Mounting panel for the electrics in an upright cabinet, 696 x 1,096 mm inside. Origin at the middle, x across, y up, in mm.

- Four M6 posts at ±290, ±480 hold it 10 mm off the cabinet's back.
- Units, 20 kg together, each have two M4 screws above and below their centre:
  - six servo drives at x = -240 to 135, pitch 75, y = 380 (±87)
  - two supplies at -230 and -120, 140 (±69.5)
  - charger 60, 140 (±54.5)
  - gateway 230, 140 (±62)
  - battery, 7.5 kg, -170, -100 (±84.5)
  - branch breakers 0, -100 (±49.5)
  - mains breaker -200, -330 (±49.5)
  - contactor -70, -330 (±52)
  - relay 0, -330 (±57)
  - terminals 160, -330 (±32)
- A circuit board at 130, -100 has four M3 threads, 92 x 52 apart.
- Units are changed from the front only. The panel should conduct to earth.
- 30 a year.

Because units are changed from the front, nuts behind the panel are ruled out, and every unit's hole must hold a thread. A 4 mm S235 plate gives an M4 screw 5.7 turns. The heaviest case is mild: the 7.5 kg battery, with its weight about 49 mm off the plate, pulls its upper screw with 7.5 × 9.81 × 49 / 169 = 21 N.

The plate is 640 x 1,020 mm, which leaves 28 mm at each side and 38 mm above and below for wiring and for tilting it in. The laser cuts the outline and the 6.6 mm post holes. The 32 M4 and four M3 holes are drilled and tapped. It stays flat, with no folds.

Zinc plating keeps the surface conductive under the units' ears, which paint would not.

CAD program (CadQuery, mm):

```python
"""Cabinet panel."""

import cadquery as cq

PANEL = (640, 1020, 4)
PANEL_POSTS = (290, 480)
UNITS = {
    "Servo drive": ((55, 160, 150), [(-240 + 75 * k, 380) for k in range(6)]),
    "Mains breaker": ((144, 85, 70), [(-200, -330)]),
    "Branch breakers": ((72, 85, 70), [(0, -100)]),
    "Drive contactor": ((55, 90, 95), [(-70, -330)]),
    "Safety relay": ((25, 100, 115), [(0, -330)]),
    "Terminal row": ((200, 50, 45), [(160, -330)]),
    "Control supply": ((85, 125, 128), [(-230, 140)]),
    "Stepper supply": ((85, 125, 128), [(-120, 140)]),
    "Charger": ((175, 95, 55), [(60, 140)]),
    "Gateway": ((100, 110, 40), [(230, 140)]),
    "Backup battery": ((200, 155, 98), [(-170, -100)]),
}
BOARD_HOLES = (92, 52)
CABINET_BOARD = (130, -100)


def both(size, middle=0):
    return middle - size / 2, middle + size / 2


def ears(name):
    return both(UNITS[name][0][1] + 14)


def unit_holes(name):
    return [(u, v + ear) for u, v in UNITS[name][1] for ear in ears(name)]


panel = (
    cq.Workplane("XY")
    .box(*PANEL, centered=(True, True, False))
    .edges("|Z")
    .fillet(6)
    .faces(">Z")
    .workplane(origin=(0, 0, 0))
    .rect(2 * PANEL_POSTS[0], 2 * PANEL_POSTS[1], forConstruction=True)
    .vertices()
    .hole(6.6)
    .faces(">Z")
    .workplane(origin=(0, 0, 0))
    .pushPoints([spot for name in UNITS for spot in unit_holes(name)])
    .hole(4)
    .faces(">Z")
    .workplane(origin=(*CABINET_BOARD, 0))
    .rect(*BOARD_HOLES, forConstruction=True)
    .vertices()
    .hole(3)
)

result = panel
```
